This is the horizontal pipe of a vacuum tee that joins a chamber to a turbo pump. The datum is the axis of the vertical neck, which meets the pipe from below: a tube 50 mm outside and 47 inside, its end already shaped to sit on a 50 mm cylinder. To the right goes a KF50 flange, 12 mm long, whose face may stand up to 100 mm from the datum. To the left a cone starts, at most 90 mm from the datum. Both have weld ends 50 mm outside and 47 inside. All joints are TIG welded and must be vacuum tight to 1e-8 mbar, without pockets that trap gas. A 5 kg chamber hangs from the right end, centred 190 mm from the datum. 500 a year, with no special tools.

Stock 304L tube, 50 x 1.5 mm, already matches all three neighbours. It welds cleanly and needs only a saw and one opening, so no tool is called for. Equal walls at the butt seams melt evenly.

The pipe runs 64 mm to the right and 79 mm to the left of the neck's axis. That leaves 39 and 54 mm of straight tube between the neck and the end seams for the torch, and puts the KF50 face at 76 mm.

The opening for the neck is 46 mm, slightly smaller than the neck's 47 mm bore. The neck therefore lands on full metal all round, and the 0.5 mm lip inside can be melted into the seam, so no crevice is left.

The chamber brings 49 N x 190 mm = 9.3 N·m. In the full tube, with a section modulus of about 2,690 mm³, that is under 4 MPa. The weakest section is at the opening: there the pipe alone, without the neck's help, keeps about 630 mm³, which gives about 15 MPa. 304L yields at about 170 MPa.

CAD program (CadQuery, mm):

```python
"""Tee run. The origin is where the axes of pipe and neck cross; +Z points right along the pipe, -Y down to the neck."""

import cadquery as cq

TUBE_D = 50
TUBE_WALL = 1.5
BRANCH_D = 46
RUN = (-79, 64)

run = (
    cq.Workplane("XY", origin=(0, 0, RUN[0]))
    .circle(TUBE_D / 2)
    .circle(TUBE_D / 2 - TUBE_WALL)
    .extrude(RUN[1] - RUN[0])
)
branch = cq.Workplane("XZ").circle(BRANCH_D / 2).extrude(TUBE_D)

result = run.cut(branch)
```
